The seat's base ties cushion and backrest to a welded frame. Datum: the frame's top face, x rearward, y from the centre line, in mm.

Frame tubes are 38.1 square. The sides are centred at y = ±246; the cross tubes span x = -90 to -52 and 417 to 455. M8 bolts come up through the side tubes at x = 60 and 340.

The cushion's support is 360 wide. Its legs stand at x = -88 and 425, with 22 mm feet turned outward, welded down. It brings 1800 N. Two backrest plates bring a 600 N push from braking; they have inner faces at y = ±266.3 and M8 screws at x = 312, 366, 390 and 434, 63 above the datum. Two 9.5 mm wire loops for the side bolsters are welded in at x = -60 and 200, y = ±227.

All threads must be on this part, as nobody can reach inside later. 100 a year.

Since the support's legs stand over the cross tubes, the 1800 N goes straight into the frame. The pan itself carries mainly the backrest's push, through its upright sides to the frame's bolts. It is 2.28 mm DC01, laser cut and folded.

It lies on the frame from x = -85 to 452. A tongue runs on to -114, under the support's front foot. Both sides fold up and bear against the backrest plates, 532.6 mm apart outside. They are low in front and rise behind x = 270 to about 81 mm, leaving metal above the backrest screws.

Twelve holes of 10.5 mm take M8 weld nuts, four in the floor and four in each side. Four of 9.6 mm take the wire loops.

The middle carries nothing, so a window of 367 x 360 mm saves weight; its 30 mm corners avoid sharp notches. Edges are brushed to a 0.3 mm break, as the pan is too large to tumble.

The model, in CadQuery:

```python
"""Seat pan."""

import math
import cadquery as cq

SHEET = 2.28
EDGE_BREAK = 0.3  # on sheet pieces too large to tumble
WELD_NUT_HOLE = {8: 10.5, 10: 12.5}
LEVEL = 566
RAIL_Y = 246
FRAME_TUBE = 38.1
SEAT_HALF, PAN_FRONT, PAN_REAR = 264, -85, 452
SEAT_BOLTS = (60, 340)
PAN_SIDE = [(PAN_FRONT, 16), (270, 16), (290, 76), (PAN_REAR, 76)]
PLATE_BOLTS, PLATE_BOLT_HEIGHT = (312, 366, 390, 434), 648
BRIDGE_FRONT = -88
BRIDGE_REAR = 425
BRIDGE_FOOT = 22
BRIDGE_HALF = 180
CUSHION_HALF = 190
BOLSTER = 74
WIRE_HOLE = 9.6
THIGH_WIRE = (-60, 200)
SIDES = (-1, 1)

FRAME_TOP = LEVEL + FRAME_TUBE / 2
PAN_TOP = FRAME_TOP + SHEET
BOLSTER_Y = CUSHION_HALF + BOLSTER / 2
SEAT_HOLES = [(x, side * RAIL_Y) for side in SIDES for x in SEAT_BOLTS]

half, length = SEAT_HALF - SHEET, PAN_REAR - PAN_FRONT

plate = cq.Workplane("XY", origin=(PAN_FRONT, 0, 0)).box(length, 2 * half, SHEET, centered=(False, True, False))
tongue = BRIDGE_FRONT - BRIDGE_FOOT - 4  # under the bridge's front foot
foot = (
    cq.Workplane("XY", origin=(tongue, 0, 0))
    .box(PAN_FRONT - tongue, 2 * BRIDGE_HALF, SHEET, centered=(False, True, False))
    .edges("|Z and <X")
    .fillet(4)
)

# side wall, bent up at an inside radius of one thickness
diagonal = math.sqrt(0.5)
bend = (
    cq.Workplane("YZ", origin=(PAN_FRONT, half, 2 * SHEET))
    .moveTo(0, -2 * SHEET)
    .threePointArc((2 * SHEET * diagonal, -2 * SHEET * diagonal), (2 * SHEET, 0))
    .lineTo(SHEET, 0)
    .threePointArc((SHEET * diagonal, -SHEET * diagonal), (0, -SHEET))
    .close()
    .extrude(length)
)
inner_face = cq.Workplane("XZ", origin=(0, SEAT_HALF, 2 * SHEET))
wall = (
    inner_face
    .polyline([(PAN_FRONT, 0), *PAN_SIDE, (PAN_REAR, 0)])
    .close()
    .extrude(-SHEET)
    .edges("|Y and (not <Z)")
    .fillet(5)
    .copyWorkplane(inner_face)
    .pushPoints([(x, PLATE_BOLT_HEIGHT - PAN_TOP - SHEET) for x in PLATE_BOLTS])
    .circle(WELD_NUT_HOLE[8] / 2)
    .cutBlind(-SHEET)
)
flange = bend.union(wall)

window = (  # lightening window
    cq.Workplane("XY")
    .center((BRIDGE_FRONT + BRIDGE_REAR) / 2, 0)
    .rect(length - 170, 2 * BRIDGE_HALF)
    .extrude(SHEET)
    .edges("|Z")
    .fillet(30)
)

pan = (
    plate.union(foot)
    .union(flange)
    .union(flange.mirror("XZ"))
    .cut(window)
    .copyWorkplane(cq.Workplane("XY"))
    .pushPoints(SEAT_HOLES)
    .circle(WELD_NUT_HOLE[8] / 2)
    .cutBlind(SHEET)
    .copyWorkplane(cq.Workplane("XY"))
    .pushPoints([(x, side * BOLSTER_Y) for x in THIGH_WIRE for side in SIDES])
    .circle(WIRE_HOLE / 2)
    .cutBlind(SHEET)
)

# break the outline, window and holes on both faces, but not the full-length bend lines
result = (
    pan.faces("%PLANE")
    .filter(lambda f: f.Area() > 10000)
    .edges()
    .filter(lambda e: e.Length() < length - 1)
    .chamfer(EDGE_BREAK)
)
```
